Between a robot's pelvis post and its torso sits a universal joint. Design its centre piece, with the crossing of the axes as datum.

Two lugs of the post hold it fore and aft, for 30° of roll each way. Two lugs of the torso hold it left and right, for pitch from -25 to 30°. All four lug faces are 18.6 mm from the datum. A shoulder screw passes through a 10 mm long bush in each lug and seats on your part at 18 mm. Its shoulder is 12 mm across, and its M8 thread is 11 mm long.

With the torso leaned fully back and its drives at peak, 8 kN passes from one pair of screws to the other. It runs dry, indoors. Volume is 1,000 a year.

The four screw seats fix the width at 36 mm on both axes. What remains is the thickness, the corners and how to thread it.

I mill an 18 mm thick block of 42CrMo4 with its corners cut at 45°. Both M8 threads run straight through and cross in the middle, so two tapping passes make four threads and each pair is in line. The screws do not collide: their tips stop 7 mm from the centre, and the crossing thread reaches only 4 mm.

The weakest section is at that crossing, where 5 mm of steel remains above and below. Each screw carries 4 kN at about 23 mm from the centre, or 92 N m. The remaining section has a modulus of about 1,770 mm³, so it sees 52 MPa. The cross is not what limits this joint.

The part in OpenSCAD (millimetres):

```openscad
// Waist cross.

$fn = 96;

WAIST_PIVOT_THREAD = 8;
WAIST_ARM = 18;
eps = 0.01;

module bored(d, depth) {
    cylinder(d = d, h = depth + 2 * eps, center = true);
}

difference() {
    linear_extrude(18, center = true)
        polygon([
            [9, -WAIST_ARM], [WAIST_ARM, -9], [WAIST_ARM, 9], [9, WAIST_ARM],
            [-9, WAIST_ARM], [-WAIST_ARM, 9], [-WAIST_ARM, -9], [-9, -WAIST_ARM]
        ]);

    for (turn = [[0, 90, 0], [90, 0, 0]])
        rotate(turn) bored(WAIST_PIVOT_THREAD, 2 * WAIST_ARM);
}
```
